- Clamps the outer rings of a spindle's front bearing pair and forms the fixed half of a dust seal that must not rub.
- Datum: the front face of the bearing housing, measured inward.
- Bearing: Ø32 outside, front face at 7. The outer ring's face runs from Ø28 to Ø32; everything inside that spins.
- Housing: stainless, boss Ø49. Ahead of the bearing it may be opened out to Ø42, 6 deep.
- Spinning hub: Ø20, through the middle.
- Spinning disc in front: its rear face is 0.5 ahead of the datum. It has a groove Ø27.4 outside, whose floor is 2.5 ahead.
- Load: 110 N forward from the shaft, besides the clamping.
- Fine wood dust, 24,000 rpm. It must come out for bearing changes.
- 3,000 a year.

The cover has to press evenly on a narrow ring, so it is itself a screw: M38 x 1, 4.5 long, with thread locker. Small screws round the edge would press in spots, and their heads would have to be sunk clear of the spinning disc. The thread leaves the boss more than 5 mm of wall.

Behind the thread a Ø31.6 nose reaches to 7. Its face is recessed 0.5 inside Ø28, so it bears on the outer ring alone.

In front a lip of Ø27 stands out 2 mm into the disc's groove. It leaves 0.2 radially and 0.5 at the end, and the 20.4 bore clears the hub by 0.2. Dust has to turn round the lip to get in, and nothing rubs.

Two Ø2.5 holes take a pin spanner. The part is turned from 303, which cuts cleanly and does not rust; thread and clamping face are cut in one chucking, so the face stands square to the thread.

The part in build123d (millimetres):

```python
"""Bearing cover."""

from build123d import *

GAP = 0.2  # labyrinth, radial
LEAD_IN = 0.5
FRONT_BEARING_AT = -3
BOSS_L = 10
COVER_THREAD = 38
COVER_THREAD_L = 4.5
COVER_L = BOSS_L + FRONT_BEARING_AT
COVER_NOSE_D, COVER_RECESS_D, COVER_RECESS = 31.6, 28, 0.5
LIP_D, LIP_H = 27, 2
PEG_D, PEG_R, PEG_DEEP = 2.5, 16, 2.5
HUB_D = 20
CUT = Mode.SUBTRACT
UP = (Align.CENTER, Align.CENTER, Align.MIN)


def barrel(d, start, end, mode=Mode.ADD):
    """A cylinder on the axis, added to the piece in hand or cut from it."""
    with Locations((0, 0, min(start, end))):
        Cylinder(d / 2, abs(end - start), align=UP, mode=mode)


with BuildPart() as cover:
    barrel(COVER_THREAD, 0, COVER_THREAD_L)
    chamfer(cover.edges().filter_by(GeomType.CIRCLE), LEAD_IN)
    barrel(COVER_NOSE_D, 0, COVER_L)  # bears on the outer ring only
    barrel(LIP_D, -LIP_H, 0)
    barrel(HUB_D + 2 * GAP, -LIP_H, COVER_L, CUT)
    barrel(COVER_RECESS_D, COVER_L - COVER_RECESS, COVER_L, CUT)
    with PolarLocations(PEG_R, 2):
        barrel(PEG_D, 0, PEG_DEEP, CUT)

result = cover.part
```
